A worm reducer rides on its output shaft and is kept from turning by a 200 mm arm. We need the fixed anchor for the end of that arm. It holds a bonded rubber bush, 25 mm in diameter and 30 mm long over its steel shell, which must stay put by its press fit. The bush lies level and crosswise over a welded frame rail of 50 mm square steel tube, with its axis 18 mm above the rail's top. Peak torque is 346 N m, so the arm pushes or pulls almost upright with 1.7 kN, in both directions. The place is open to mud and rain. Each vehicle has two, so 100 are needed a year.

The anchor only has to grip a round bush and pass 1.7 kN into the rail below, so a short ring is enough. I cut it from S235 tube, 36 mm outside and 30 mm long, the full length of the bush's shell. With its axis 18 mm up, the ring just touches the top of the rail, and a fillet weld fits along each side.

The load on the bore is mild: 1,730 / (25 x 30) = 2.3 MPa. The 5.5 mm wall is there for the welding and the press fit.

Welding pulls a ring out of round, and a bush pressed into an oval bore would work loose. So the 25 mm bore is reamed to H7 after the eye is on the rail. Until then it is bored to only 24.5 mm, which leaves the reamer 0.5 mm to cut; the program shows the finished size. A 0.5 mm chamfer at the outer end leads the bush in. The bore is masked when the frame is coated.

CAD program (build123d, mm):

```python
"""Torque eye. Welded on the frame rail, then reamed H7 for the bush.

The bore is drawn upright, along Z; on the vehicle it lies level across the rail,
with its axis 18 mm above the rail's top. z = 0 is the inner end, z = 30 the outer.
"""

from build123d import *

BUSH_D = 25
BUSH_L = 30
EYE_D = 36


def turned(profile, rounds=()):
    """Revolves (radius, z) corners about Z; rounds are (corner's index, fillet radius)."""
    with BuildPart() as piece:
        with BuildSketch(Plane.XZ) as section:
            with BuildLine():
                Polyline(*profile, close=True)
            make_face()
            for k, radius in rounds:
                fillet(section.vertices().sort_by_distance(profile[k])[0], radius)
        revolve(axis=Axis.Z)
    return piece.part


bore = BUSH_D / 2

result = turned([(bore, 0), (EYE_D / 2, 0), (EYE_D / 2, BUSH_L), (bore + 0.5, BUSH_L), (bore, BUSH_L - 0.5)])
```
